Two stabilising casters on a warehouse truck hang on pivoted arms, each pressed down by a coil spring. Design the seat for the spring's ends; one design should serve both.

- Spring: 50 outside, 6 wire, 92 free, 72 long on a level floor, 31 N/mm.
- The lower seat is fixed to the arm's flat top. The arm's pivot lies 78 to the side of the spring's axis and 7.5 below that top.
- The upper seat is held only by the spring and the plain tip of an M16 adjusting bolt, which must not wander.
- The arm must come to a firm stop after swinging up about 8°, before the coils close at 42. The stop may see 3.4 kN.
- Dust and floor dirt; no lubrication.
- Quantity: 1,200 a year, four per truck.

Everything about this piece is round, so I turn it from S355 bar, which also welds to the arm.

A disc of 50 by 8 carries the coil. A 36 pilot, 6 high, centres it with 1 mm of play all round in the 38 bore. The back has a dimple of 16.5 by 4 that holds the bolt's tip; on the lower seat it simply faces the arm.

The stop is built in. A 24 boss rises 30 above the disc, so two facing seats leave 72 − 60 = 12 mm. The lower boss swings about the pivot, and its outer rim meets the upper one at 8°. The spring is then about 61 long, well short of solid.

At 8° a boss leans 30 × sin 8° = 4 mm, and it has 7 mm to the coils. The end faces meet at 8° and never lie flat on each other, so the lower boss's rim alone takes the stop load. At a yield of about 350 MPa, 3,400 N needs some 10 mm². The rim beds in until it has a flat that size, 1.4 mm wide and 1.4 × sin 8° = 0.2 mm deep. That lets the arm swing about 0.1° further, which does no harm.

The model, in build123d:

```python
"""Spring seat. Two face each other inside the spring, which their pilots centre; their bosses are the arm's hard stop. The upper one takes the adjusting bolt in its dimple."""

import math
from build123d import *

SEAT_T, SEAT_PILOT, SEAT_BOSS, SEAT_DIMPLE, DIMPLE_D = 8, (36, 6), (24, 30), 4, 16.5  # pilot and boss: diameter, height
SPRING_D = 50


def outline(*corners):
    """A face through corners (x, y) or (x, y, radius)."""
    points, edges, ends = [Vector(c[0], c[1]) for c in corners], [], []
    for k, (here, corner) in enumerate(zip(points, corners)):
        back, on = (points[k - 1] - here).normalized(), (points[(k + 1) % len(points)] - here).normalized()
        radius, half = corner[2] if len(corner) > 2 else 0, math.radians(back.get_angle(on)) / 2
        ends.append([here + way * (radius / math.tan(half)) for way in (back, on)])
        if radius:
            edges.append(Edge.make_three_point_arc(ends[k][0], here + (back + on).normalized() * (radius / math.sin(half) - radius), ends[k][1]))
    edges += [Edge.make_line(ends[k - 1][1], ends[k][0]) for k in range(len(ends))]
    return Face(Wire(edges))


def turned(*profile, mode=Mode.ADD):
    """Revolves a profile of (radius, z) about z."""
    revolve(Plane.XZ * outline(*profile), Axis.Z, mode=mode)


r, (pilot, step), (boss, top) = SPRING_D / 2, *((d / 2, SEAT_T + high) for d, high in (SEAT_PILOT, SEAT_BOSS))
with BuildPart() as seat:
    turned((0, SEAT_DIMPLE), (DIMPLE_D / 2, SEAT_DIMPLE), (DIMPLE_D / 2, 0), (r - 0.5, 0), (r, 0.5), (r, SEAT_T), (pilot, SEAT_T), (pilot, step - 1), (pilot - 1, step), (boss, step),
           (boss, top - 1), (boss - 1, top), (0, top))

result = seat.part
```
